- Purpose: join a toy's wheel axle to its last gear, and let go with a click when the wheel is held or forced.
- Heights run along the axle from the gearbox's middle plane.
- Axle: steel, 3 mm and knurled above a shoulder at 12.2; 4 mm below it.
- Gear: face at 12.2, running free on the 4 mm part. It has six radial ridges, 0.5 high with 45° flanks, 0.7 wide on top, from radius 2.8 to 4.5. A spring presses it up with 5 N, and it can back away.
- Cover bearing: a 6.6 wide thrust face at 16.6.
- Another gear sweeps over the axle's side from 16.8 upward.
- Slip torque: 0.035 N m, greased.
- Two per toy, 200,000 a year.

Since the gear does the backing away, this piece can be fixed to the axle. It is pressed down to the shoulder, which sets the spring's load without adjustment.

It is moulded in acetal, which slides well under grease as the ridges ride over. A 10 mm disc, 2.2 thick, covers the ridges' full length. Its six grooves copy them with 0.03 of play and run out through the rim.

Above the disc, a 6.5 hub gives the press more length. The 2.92 bore grips the knurl over 3.8, where slip torque asks for 0.035 / 0.0015 = 23 N round the axle. The hub ends at 16.4. That leaves 0.2 of end float under the bearing and keeps it below the sweeping gear. The gate is on the disc's edge, clear of both working faces.

The part in FreeCAD (millimetres):

```python
"""Clutch dog. Pressed down to the axle's shoulder, which so sets the spring's preload and the axle's end float."""

import FreeCAD as App
import Part
from FreeCAD import Vector

OUTPUT_Y = 9.2
OUTPUT_W = 3
AXLE_D = 3
DOG_D, DOG_FROM, DOG_TO, DOG_TEETH, DOG_TOOTH_H = 10, OUTPUT_Y + OUTPUT_W, 16.4, 6, 0.5


def prism(corners, base, top):
    """An outline of (x, z) carried straight from base to top, toward -Y."""
    points = [Vector(x, -base, z) for x, z in corners]
    face = Part.Face(Part.makePolygon(points + points[:1]))
    return face.extrude(Vector(0, base - top, 0))


def turned(profile):
    """A profile of (radius, height) revolved about the Z axis."""
    points = [Vector(r, 0, z) for r, z in profile]
    face = Part.Face(Part.makePolygon(points + points[:1]))
    return face.revolve(Vector(0, 0, 0), Vector(0, 0, 1), 360)


def dog_teeth(play=0.0):
    """Ridges with flanks of 45 degrees, which ride over each other when the wheel is forced."""
    top, root = 0.35 + play, 0.35 + DOG_TOOTH_H + play
    section = [(-root, DOG_FROM), (root, DOG_FROM), (top, DOG_FROM + DOG_TOOTH_H + play), (-top, DOG_FROM + DOG_TOOTH_H + play)]
    ridge = prism(section, 2.8 - play, DOG_D / 2 - 0.5 + 30 * play)
    return [ridge.rotated(Vector(0, 0, 0), Vector(0, 0, 1), 360 * k / DOG_TEETH) for k in range(DOG_TEETH)]


bore = AXLE_D / 2 - 0.04
dog = turned([(bore + 0.2, DOG_FROM), (DOG_D / 2, DOG_FROM), (DOG_D / 2, DOG_FROM + 2.2), (3.3, DOG_FROM + 2.2), (3.25, DOG_TO), (bore, DOG_TO), (bore, DOG_FROM + 0.4)])
dog = dog.cut(dog_teeth(0.03))

result = dog
Part.show(result)
```
